- Lines the hollow middle of a robot joint, so that a Ø5 cable passes without touching the fast rotor.
- Measured inward from the output face: it is held in the output flange from 10 to 23, in a bore of Ø9.97 H7, and turns with it.
- It centres a gear cup with a Ø10 bore, from 26 to 29.
- The rotor's shaft turns round it, with a Ø12 bore and up to 1,000 rpm. A 10 x 14 x 3 lip seal in that shaft, from 93 to 96, runs on it and keeps grease in.
- It carries a ring magnet with a Ø10 bore, from 97.5 to 100. A circuit board starts at 102.
- The cable twists by up to 170° either way.
- 300 a year.

One outside diameter does four jobs: press fit, centring, seal track and magnet seat. So I keep it plain and accurate from end to end. It is cut from 303 stainless tube with stock on the outside and ground centreless to Ø10 h6, which also gives the smooth surface that the seal needs. The lip slides at π x 0.010 x 1,000 / 60 = 0.5 m/s, and would soon cut a groove in bare aluminium.

The bore is Ø8, so a Ø5 cable has room to twist, and the wall is 1 mm. Outside, 1 mm remains to the rotor's bore.

It is 90 mm long and ends flush with the magnet, 2 mm short of the board. Chamfers of 0.3 mm on the outside lead it into the press fit and the seal. Both ends of the bore are broken by 0.2 mm, because sharp edges could fray the cable as it is pulled through and twists. Of the 1 mm wall, 0.5 mm stays flat at each end.

The model, in build123d:

```python
"""Cable tube. Ground to h6: it is pressed into the output flange, centres the flexspline, and the rotor's seal runs on it."""

import math
from build123d import *

def along(a, b, run, depth=0):
    """The point that lies run along the line from a to b, and depth to its left."""
    length = math.dist(a, b)
    dx, dy = (b[0] - a[0]) / length, (b[1] - a[1]) / length
    return (a[0] + dx * run - dy * depth, a[1] + dy * run + dx * depth)


TUBE_D = 10
TUBE_BORE = 8
TUBE_START = 10
TUBE_END = 100
PROFILES = []


def turned(*steps, mode=Mode.ADD):
    """Revolves a closed profile of (diameter, z) about Z. A corner (d, z, c) is chamfered by c."""
    points, corners = [], [(d / 2, z) for d, z, *_ in steps]
    for k, (corner, step) in enumerate(zip(corners, steps)):
        points += [along(corner, corners[n % len(corners)], step[2]) for n in (k - 1, k + 1)] if len(step) > 2 else [corner]
    PROFILES.append(points)
    with BuildSketch(Plane.XZ) as section:
        Polygon(*points, align=None)
    revolve(section.sketch, Axis.Z, mode=mode)


with BuildPart() as tube:
    # The bore's edges are broken too, so that they don't fray the cable
    turned((TUBE_BORE, TUBE_START, 0.2), (TUBE_D, TUBE_START, 0.3), (TUBE_D, TUBE_END, 0.3), (TUBE_BORE, TUBE_END, 0.2))

result = tube.part
```
